Behind the piston of a robot tool changer we need a part that fixes the piston to its rod, ends the stroke and carries a sensor target. Datum is the rod's rear face; minus is toward the robot.

The rod has a 14 mm recess, 4 deep, then an M12 x 1.25 thread to 22. The piston's middle fills 0 to -7 with a 14 mm bore, and must be centred and airtight. Behind it is a recess 34 wide. The unit moves 20 mm toward minus and must stop on a 30 mm aluminium boss whose face starts at -31. The boss has a 14 mm bore with an O-ring, centred at -33.9 at the start. The target needs an M5 thread and a face at -35.7.

Air and springs pull the piston off the rod with 8.5 kN each cycle. 120 a year.

One turned piece does all three jobs, so the piston is clamped with a single thread. It is 42CrMo4, hardened and tempered, and ground on the neck and the seal track.

The M12 stud, tightened to 45 N m, clamps with about 45 / (0.2 × 0.012) = 19 kN, over twice the 8.5 kN that pulls at it. Its thinnest place, the 10.2 mm relief, then sees 230 MPa.

A 13.97 mm neck runs through the piston and 3 mm into the rod, so it centres both. An O-ring groove in the neck closes the leak path through the piston.

The head is a hexagon, 22 across flats and 4 thick, so its back lies at -11 and meets the boss after exactly 20 mm. It bears on about 240 mm², 35 MPa on the aluminium. The 13.8 mm tail ends at -35.7, just past the O-ring at the start of the stroke, with the M5 thread in its end.

CAD program (CadQuery, mm):

```python
"""Tail rod."""

import math

import cadquery as cq

PITCH = {3: 0.5, 4: 0.7, 5: 0.8, 6: 1, 8: 1.25, 12: 1.25, 16: 2}
LEAD = 0.5  # lead-in chamfer of seats and spigots
PISTON_WEB = 7
TAIL_HEAD_T = 4
NECK_GROOVE = (10.8, 2.65, -3.8)
TAIL_D = 14
TAIL_PLAY = 0.2
NECK_D = 14
NECK_PLAY = 0.03
NECK_TOP = 3
STUD_M = 12
STUD_RELIEF_D = 10.2
STUD_RELIEF_W = 2
STUD_TOP = 19
TAIL_HEAD_AF = 22
TAIL_END, TAIL_THREAD = -35.7, 10
TARGET_SCREW_M = 5


def half_section(*corners):
    """The half section of a turned piece, from corners (diameter, z)."""
    return cq.Workplane("XZ").polyline([(d / 2, z) for d, z in corners]).close()


def groove(d, floor_d, width, middle):
    """The four corners of a groove in diameter d, toward -z."""
    return [(d, middle + width / 2), (floor_d, middle + width / 2), (floor_d, middle - width / 2), (d, middle - width / 2)]


def core(m):
    return round(m - PITCH[m] + 0.01, 1)


d, neck_d, relief_top, head_back = TAIL_D - TAIL_PLAY, NECK_D - NECK_PLAY, NECK_TOP + STUD_RELIEF_W, -PISTON_WEB - TAIL_HEAD_T

head = (
    cq.Workplane("XY", origin=(0, 0, head_back))
    .polygon(6, TAIL_HEAD_AF / math.cos(math.pi / 6))
    .extrude(TAIL_HEAD_T)
)

tail = (
    half_section(
        (0, STUD_TOP), (STUD_M - 2, STUD_TOP), (STUD_M, STUD_TOP - 1), (STUD_M, relief_top), (STUD_RELIEF_D, relief_top), (STUD_RELIEF_D, NECK_TOP),
        (neck_d - 2 * LEAD, NECK_TOP), (neck_d, NECK_TOP - LEAD), *groove(neck_d, *NECK_GROOVE), (neck_d, -PISTON_WEB), (d, head_back),
        (d, TAIL_END + LEAD), (d - 2 * LEAD, TAIL_END), (0, TAIL_END))
    .revolve(360, (0, 0, 0), (0, 1, 0))
    .union(head)
    .faces("<Z").workplane()
    .hole(TARGET_SCREW_M, TAIL_THREAD)
    .faces("<Z").workplane()
    .hole(core(TARGET_SCREW_M), TAIL_THREAD + 3 * PITCH[TARGET_SCREW_M])
)

result = tail
```
